The sensor electronics sit in a round cup at the front of the machine. This part closes the cup and carries the front camera. Outside is wet resin and air at 0.5 bar above atmosphere.

Take the cup's mouth face as datum.

- Cup: 84 mm outside. The bore is 75.2 mm down to 8.5 mm, then ramps to 74 mm by 10.2 mm. Three 4.5 mm holes for M4 screws go through its wall at 5 mm depth, 120 degrees apart. Sensor bodies cross the cup from 18 mm depth.
- Camera: its stem is 22 mm long, 31.14 mm in diameter for the first 15.8 mm, then 29.94 mm with an O-ring 19.3 mm in. It must be locked from the side, 13 mm below its seat. Its leads need room for a loop, so that the cap can be lifted off.

The O-ring between cap and cup has a 1.5 mm cord. 30 a year.

Two seals have to pass screw holes here, one on this part and one inside it. I turn it from 6061-T6, so that spigot and bores are cut together.

The spigot goes 17 mm into the cup and stops 1 mm short of the sensors. Its O-ring sits 14 mm deep, in the 74 mm bore and behind the three screws. Their M4 threads are blind, so no wet gets in along them.

An 84 mm rim, 3 mm thick, lies flush with the cup. Above it a 50 mm boss rises 18 mm and gives the camera's 22 mm stem its full length. The boss is bored 31.2 mm for 15.8 mm, then closes on a 30-degree ramp to 30 mm, so the camera's ring also passes its two M4 set screws free.

Below, the spigot is hollowed to 52 mm across and 16 mm deep, where the camera's leads coil. That leaves 4 mm of metal under the rim's outer face.

The model, in CadQuery:

```python
"""Head cap. Shuts the sensor head, and carries the front camera; its hollow takes the slack of that camera's leads.

z = 0 is the spigot's inner end, and z points out of the cup, whose mouth face is at z = 17.
"""

import math
import cadquery as cq

PITCH = {3: 0.5, 4: 0.7, 5: 0.8, 6: 1.0, 8: 1.25}
LEAD_IN = 0.5
SEAL_STEP = 0.6  # a bore is so much wider, a side, where an O-ring passes cross holes
PLUG_WALL = 22
CAMERA_SPIGOT = 30
CAMERA_LOCK = 13
CAMERA_LOCK_ANGLE = 30
CAMERA_MOUTH, CAMERA_RELIEF, CAMERA_RAMP = CAMERA_SPIGOT + 2 * SEAL_STEP, 15.8, 30  # the seat is wider as far as the set screws lie
HEAD_D = 84
HEAD_BORE = 74
HEAD_CAP_L, HEAD_CAP_SPIGOT, HEAD_CAP_RIM, HEAD_CAP_SEAL, HEAD_CAP_SCREW, HEAD_CAP_STEP, HEAD_BOSS = 38, 17, 3, 3, 12, 8.5, 50


def tan(angle):
    return math.tan(math.radians(angle))


def seal_groove(r, z, cord):
    """Corners of an O-ring groove in a shaft of radius r, centred on z, in rising order."""
    half, root = {1.5: 1.0, 2: 1.325}[cord], r - 0.75 * cord
    return [(r, z - half), (root, z - half), (root, z + half), (r, z + half)]


def seal_ramp(r, z, inward, angle=20):
    """Corners of the ramp on which a bore closes to its sealing radius r; it begins at z, behind the cross holes."""
    return [(r + SEAL_STEP, z), (r, z + inward * SEAL_STEP / tan(angle))]


def camera_lock(z, outside):
    """A set screw's hole that points at the camera's axis, from a shell of that diameter."""
    inner, outer = CAMERA_MOUTH / 2 - 0.3, outside / 2 + 0.8
    return cq.Workplane("YZ", origin=(inner, 0, z - CAMERA_LOCK)).circle(4 / 2).extrude(outer - inner)


def tapped(x, z, d, thread):
    """A blind tapped hole that runs from x towards the z axis: the thread at its major diameter, the end with the drill's point."""
    r, core = d / 2, (d - PITCH[d]) / 2
    depth = thread + 3 * PITCH[d]
    return (
        cq.Workplane("XZ", origin=(x, 0, z))
        .polyline([(0, 0), (0, r), (-thread, r), (-thread, core), (-depth, core), (-depth - 0.6 * core, 0)])
        .close()
        .revolve(360, (0, 0, 0), (1, 0, 0))
    )


HEAD_CAP_ANGLES = (45, 165, 285)

pilot, r, boss, seat = HEAD_BORE / 2 - 0.05, HEAD_D / 2, HEAD_BOSS / 2, CAMERA_SPIGOT / 2
rim, hollow, step, mouth = HEAD_CAP_SPIGOT + HEAD_CAP_RIM, HEAD_CAP_L - PLUG_WALL, pilot + SEAL_STEP, CAMERA_MOUTH / 2

profile = [
    (boss + 1, 0), (pilot - LEAD_IN, 0), (pilot, 1), *seal_groove(pilot, HEAD_CAP_SEAL, 1.5),
    (pilot, HEAD_CAP_STEP), (step, HEAD_CAP_STEP + 1), (step, HEAD_CAP_SPIGOT),
    (r, HEAD_CAP_SPIGOT), (r, rim - 1), (r - 1, rim), (boss, rim),
    (boss, HEAD_CAP_L - 1), (boss - 1, HEAD_CAP_L), (mouth + LEAD_IN, HEAD_CAP_L), (mouth, HEAD_CAP_L - LEAD_IN),
    *seal_ramp(seat, HEAD_CAP_L - CAMERA_RELIEF, -1, CAMERA_RAMP), (seat, hollow), (boss + 1, hollow),
]
result = cq.Workplane("XZ").polyline(profile).close().revolve(360, (0, 0, 0), (0, 1, 0))

lock = camera_lock(HEAD_CAP_L, HEAD_BOSS)
for a in (-CAMERA_LOCK_ANGLE, CAMERA_LOCK_ANGLE):
    result = result.cut(lock.rotate((0, 0, 0), (0, 0, 1), a))

screw = tapped(HEAD_BORE / 2 + SEAL_STEP, HEAD_CAP_SCREW, 4, 6.8)
for a in HEAD_CAP_ANGLES:
    result = result.cut(screw.rotate((0, 0, 0), (0, 0, 1), a))
```
